A robot's carriage makes a short stroke between two stops that the setter slides along a round bar. This piece is the stop, and one of the two also carries the air cylinder that drives the stroke. The same piece should serve both places.

Positions are from the bar's axis, as forward / down:
- Bar: 25 mm, stainless, smooth.
- Cylinder nose, M20 × 1.5: 30 / 34 mm.
- Shock absorber, M14 × 1.5: 30 / 4 mm.
- Rod of 8 mm that ties both stops together: 11 / 42 mm.

Further needs:
- Released and locked by hand from the rear, without tools, using an M6 clamp lever with a 30 mm stud.
- Holds 400 N along the bar.
- A tray floor lies 64 mm below the bar's axis.
- 800 a year.

One hand lever has to free and lock the block, so it is a split clamp. The bore is 25.05 mm, and a 2 mm slit runs down from it. The M6 lever crosses the slit from behind: a clearance hole in the rear half, thread in the front half. Only 4.5 mm of metal is left over the top of the bar, and this is where the clamp flexes.

At 3 N m the lever pulls about 2.5 kN. Even if no more than that reaches the bar, friction on both sides is 2 × 0.15 × 2,500 = 750 N, against the 400 N needed.

The block is 20 mm thick plate in 6061-T6. All main holes run the same way, so the outline, bore and threads are milled from one side or the other. The M20 and M14 threads go right through, with 13 mm between them. An M5 set screw from below locks the tie rod. Either place uses the same threads, so one piece does for both.

The part in OpenSCAD (millimetres):

```openscad
// Kick block. The bar runs along X, with its axis at y 82, z 18; forward is -Y and down is -Z.

$fn = 96;
eps = 0.01;

PITCH = 1;    // M6, ISO 261 coarse
CLEAR = 6.6;  // M6, ISO 273 medium
BAR = [82, 18];
BAR_D = 25;
KICK_AT = [52, -16];
BUFFER_AT = [52, 14];
TIE_AT = [71, -24];
TIE_D = 8;
KICK_BLOCK_T = 20;
KICK_BLOCK_BACK = 100;
KICK_CLAMP_Z = -3;
KICK_BLOCK_OUTLINE = [
    [37, -34, 6], [79, -34, 3], [79, -12, 6],
    [KICK_BLOCK_BACK, -12, 3], [KICK_BLOCK_BACK, 35, 14], [37, 35, 10]
];
SLIT = 2;

middle = KICK_BLOCK_T / 2;
bar_hole_d = BAR_D + 0.05;
lead_in = 0.5;

function xy(c) = [c[0], c[1]];
function way(from, to) = (xy(to) - xy(from)) / norm(xy(to) - xy(from));

// A face through square corners [x, y, radius].
module outline(corners) {
    n = len(corners);
    steps = $fn / 4;
    polygon([
        for (i = [0 : n - 1])
            let (
                c = corners[i],
                r = c[2],
                a = way(c, corners[(i + n - 1) % n]),
                b = way(c, corners[(i + 1) % n]),
                centre = xy(c) + r * (a + b)
            )
            for (k = [0 : steps])
                let (t = 90 * k / steps)
                centre - r * (b * cos(t) + a * sin(t))
    ]);
}

module profile() {
    difference() {
        outline(KICK_BLOCK_OUTLINE);
        translate(BAR) circle(d = bar_hole_d);
        translate(KICK_AT) circle(d = 20);
        translate(BUFFER_AT) circle(d = 14);
        translate(TIE_AT) circle(d = TIE_D + 0.1);
        translate([BAR[0] - SLIT / 2, -20]) square([SLIT, BAR[1] + 20]);
    }
}

// Lead-ins at both ends of the bar's hole.
module bar_lead_ins() {
    r = bar_hole_d / 2;
    translate([BAR[0], BAR[1], -eps])
        cylinder(h = lead_in + eps, r1 = r + lead_in + eps, r2 = r);
    translate([BAR[0], BAR[1], KICK_BLOCK_T - lead_in])
        cylinder(h = lead_in + eps, r1 = r, r2 = r + lead_in + eps);
}

// Blind thread, with the tap drill's run-out and point under it,
// and a clearance hole above it.
module tapped(d, depth, pitch, clear_d, clear_depth) {
    core = d - pitch;
    drilled = depth + 2 * pitch;
    rotate_extrude()
        polygon([
            [0, -eps],
            [clear_d / 2, -eps],
            [clear_d / 2, clear_depth],
            [d / 2, clear_depth],
            [d / 2, depth],
            [core / 2, depth],
            [core / 2, drilled],
            [0, drilled + core / 2 * tan(20)]
        ]);
}

difference() {
    rotate([90, 0, 90])
        difference() {
            linear_extrude(KICK_BLOCK_T) profile();
            bar_lead_ins();
        }
    translate([middle, KICK_BLOCK_BACK, KICK_CLAMP_Z])
        rotate([90, 0, 0])
            tapped(6, 33, PITCH, CLEAR, KICK_BLOCK_BACK - BAR[0]);
    translate([middle, TIE_AT[0], -34 - eps])
        cylinder(h = 34 + TIE_AT[1] + eps, d = 5);
}
```
